A servo motor's shaft is held by a friction disc, and this part connects the two. Positions run backward from the shoulder on the shaft that it rests against.

- Shaft seat: 14.012 mm diameter. A key 4 mm wide and 8 mm long starts at 1 mm and stands 1.5 mm above the seat.
- A ball bearing's inner ring, 17.1 mm outside, closes the seat at 10.1 mm.
- The disc is 1 mm thick with a square opening, 19.08 mm across flats and 3.04 mm in the corners. It floats between 0.2 and 1.8 mm.
- A fixed plate with a 26 mm bore surrounds the part from 2.6 to 4.9 mm.
- The disc is put on from behind, loose, once this part is on the shaft.
- Torque: 1.74 N m, either way.
- Yearly need: 20,000.

An outside square and an inside keyway are slow to cut but come free from a press. The hub is therefore pressed and sintered steel, and only its bore, cone and nose are turned.

The square is 19 mm across flats with 3 mm corners. That makes it 24.4 mm over the corners, which clears the plate's 26 mm bore. Its full section is over 4 mm long, so the disc never leaves it. Behind that a 45° cone runs down to a 16.8 mm nose and leads the loose disc on.

The bore is 14 mm, only 0.012 mm tight, because the wall thins to 1.4 mm at the nose, where the keyway cuts through it, and sintered steel dislikes hoop stress. The key takes the torque instead: 1.74 N m at 7 mm is about 250 N. The keyway lies under a corner of the square, where the wall is thickest.

The hub is 9.95 mm long, 0.15 mm short of the bearing.

The part in CadQuery (millimetres):

```python
"""Brake hub."""

import math
import cadquery as cq

FLANGE_T = 7
BODY_L = 72.5
HOUSING_L = 32
Z_BODY = FLANGE_T
Z_HOUSING = Z_BODY + BODY_L
Z_BRACKET = Z_HOUSING + HOUSING_L
NOSE_R = 0.4
BRACKET_LIP = 2
Z_REAR_BEARING = Z_BRACKET + BRACKET_LIP
YOKE_SEAT = 1.5
YOKE_L = 19
BRAKE_GAP = 0.2
ARMATURE_T = 2.8
PLATE_BORE = 26
Z_YOKE = Z_HOUSING + YOKE_SEAT
Z_POLES = Z_YOKE + YOKE_L
Z_ARMATURE = Z_POLES + BRAKE_GAP
Z_LINING = Z_ARMATURE + ARMATURE_T
HUB_AF, HUB_R, HUB_BORE, HUB_SQUARE_L, HUB_LEAD_IN = 19, 3, 14, 4, 0.4  # behind its square the hub is a 45 degree cone, which leads the disc on
Z_HUB = Z_LINING + 0.4
HUB_NOSE_D, HUB_L = 16.8, Z_REAR_BEARING - Z_HUB - 0.15
KEY_W = 4
KEY_ROOF = 1.8

# The hub's driving square, with a corner at the top, over the key
hub = (
    cq.Workplane("XY")
    .rect(HUB_AF, HUB_AF)
    .extrude(HUB_L)
    .edges("|Z")
    .fillet(HUB_R)
    .rotate((0, 0, 0), (0, 0, 1), 45)
    .faces(">Z")
    .workplane(origin=(0, 0, HUB_L))
    .hole(HUB_BORE)
)
hub = (
    hub.faces("<Z")
    .edges("%CIRCLE")
    .edges(cq.selectors.RadiusNthSelector(-1))
    .chamfer(HUB_LEAD_IN)
)

key_top = HUB_BORE / 2 + KEY_ROOF
keyway = (
    cq.Workplane("XY")
    .center(0, key_top / 2)
    .rect(KEY_W + 0.04, key_top)
    .extrude(HUB_L)
)

# The nose and the cone behind it, with NOSE_R in the corner between them
nose_z = HUB_SQUARE_L + (PLATE_BORE - HUB_NOSE_D) / 2
setback = NOSE_R * math.tan(math.radians(22.5))
around_nose = (
    cq.Workplane("XZ")
    .moveTo(HUB_NOSE_D / 2 - 0.3, HUB_L)
    .lineTo(HUB_NOSE_D / 2, HUB_L - 0.3)
    .lineTo(HUB_NOSE_D / 2, nose_z + setback)
    .tangentArcPoint(
        (HUB_NOSE_D / 2 + setback / math.sqrt(2), nose_z - setback / math.sqrt(2)),
        relative=False,
    )
    .lineTo(PLATE_BORE / 2, HUB_SQUARE_L)
    .lineTo(PLATE_BORE / 2, HUB_L)
    .close()
    .revolve(360, (0, 0, 0), (0, 1, 0))
)

result = hub.cut(keyway).cut(around_nose)
```
